- Roof, sloping front and bottom of a gas-tight bench cabinet for growing cells at low oxygen. 80 a year.
- Datum: x from the middle, y from the sharp lower front edge, in mm.
- Flat acrylic end walls are cemented over both ends at x ±567: 655 high, 640 deep at the bottom, front leaning back 15°.
- A bulkhead (y 518–528) and a rear wall (y 630–640) stand between roof and bottom.
- Front opening 1066 × 540, centred 334 up the slope. Round it 24 M6 studs, 138 × 145 pitch, 1104 × 580 overall, pull 120 N each.
- Roof: lamp slot 560 × 24 at y 280, M4 at x ±310. At y 577, M20 probes at x −532, −420, −360, −300, 10; M12 glands at −495, −463, 365, 405. Gas inlet G1/8 at (483, 585), M4 at (497±28, 588±16).
- M6 feet: x 0, ±535; y 90, 605.
- Inside 37 °C, damp, up to 1 kPa.

Roof, front and bottom could be three panels, but that puts two cemented seams, each over 1.1 m long, into a gas-tight body. One 10 mm acrylic sheet, laser-cut and hot-bent twice, has neither seam.

The bends have an inside radius of 10 mm, one sheet thickness. The ends are plain cut edges, so the end walls lap over them and never have to fit a bend. The back stays open for the bulkhead and rear wall to slide in.

Holes stay off the bends, where the sheet is distorted: the lowest stud holes begin 15 mm above the end of the lower bend. They are drilled and tapped after bending, in a jig, so that the studs line up with the pane. Ten millimetres of thread carries a stud's 120 N at about 120 / (π × 5.4 × 10) = 0.7 MPa.

The sheet is annealed before assembly, because laser-cut and hot-bent acrylic crazes when cement touches it.

The part in build123d (millimetres):

```python
"""Shell."""

from math import cos, radians, tan
from build123d import *

G18 = 9.73
WIDTH, DEPTH, BOTTOM, TOP = 1154, 640, 25, 680
SLOPE, WALL, BEND_R = 15, 10, 20
INSIDE = WIDTH / 2 - WALL
FEET = [(x, y) for x in (-535, 0, 535) for y in (90, 605)]
FRONT_V = 334
OPENING = (1066, 540)
KNOB_PITCH = (138, 145)
KNOBS = [(i * KNOB_PITCH[0], j * KNOB_PITCH[1]) for j in range(2, -3, -1) for i in range(-4, 5) if abs(i) == 4 or abs(j) == 2]
DUCT_Y = 577
HEATER_BOX = (365, 60)
LAMP_Y, LAMP_SLOT, LAMP_SCREWS = 280, (560, 24), [(-310, 0), (310, 0)]
PROBE_X, CUT_OUT_X = (-420, -360, -532, -300), 10  # oxygen, CO2, pressure, climate
GLAND_X = (-495, -463, HEATER_BOX[0], 405)  # humidity, fan, heater, socket
MANIFOLD_AT = (497, 588)
VALVE_X = (-42, -14, 14, 42)  # air, CO2, nitrogen, airlock purge
GAS_OUTLET = (VALVE_X[1], -3)
MANIFOLD_SCREWS = [(x, y) for x in (-28, 28) for y in (-16, 16)]
CUT = Mode.SUBTRACT


def front_y(z, inset=0):
    """The y at height z of a plane that lies inset behind the sloping front."""
    return (z - BOTTOM) * tan(radians(SLOPE)) + inset / cos(radians(SLOPE))


def shifted(points, by):
    return [(x + by[0], y + by[1]) for x, y in points]


SLANT = Pos(0, 0, BOTTOM) * Rot(90 - SLOPE, 0, 0)
FRONT = SLANT * Pos(0, FRONT_V)
ROOF = Pos(0, 0, TOP)


def peg(d, z0, z1, at=((0, 0),), mode=Mode.ADD):
    with Locations(*[(x, y, (z0 + z1) / 2) for x, y in at]):
        Cylinder(d / 2, z1 - z0, mode=mode)


def side_outline(inset, z0, z1, back, radius=0, corners="front"):
    """The cabinet seen from the side, with its top front corner, both front corners or all of them round."""
    with BuildSketch() as side:
        Polygon((front_y(z0, inset), z0), (back, z0), (back, z1), (front_y(z1, inset), z1), align=None)
        ordered = side.vertices().sort_by(Axis.X)
        if radius:
            fillet({"top": ordered[1:2], "front": ordered[:2], "all": ordered}[corners], radius)
    return side.sketch


with BuildPart() as shell:
    with BuildSketch(Plane.YZ):
        add(side_outline(0, BOTTOM, TOP, DEPTH, BEND_R))
        add(side_outline(WALL, BOTTOM + WALL, TOP - WALL, DEPTH, BEND_R - WALL), mode=CUT)
    extrude(amount=INSIDE, both=True)
    with BuildSketch(Plane(FRONT)):
        RectangleRounded(*OPENING, 6)
        with Locations(*KNOBS):
            Circle(3)
    extrude(amount=-WALL, mode=CUT)
    with BuildSketch(Plane(ROOF * Pos(0, LAMP_Y))):
        RectangleRounded(*LAMP_SLOT, 6)
    extrude(amount=-WALL, mode=CUT)
    roof = (TOP - WALL, TOP)
    peg(4, *roof, shifted(LAMP_SCREWS, (0, LAMP_Y)) + shifted(MANIFOLD_SCREWS, MANIFOLD_AT), CUT)
    peg(G18, *roof, shifted([GAS_OUTLET], MANIFOLD_AT), CUT)
    peg(12, *roof, [(x, DUCT_Y) for x in GLAND_X], CUT)
    peg(20, *roof, [(x, DUCT_Y) for x in (*PROBE_X, CUT_OUT_X)], CUT)
    peg(6, BOTTOM, BOTTOM + WALL, FEET, CUT)

result = shell.part
```
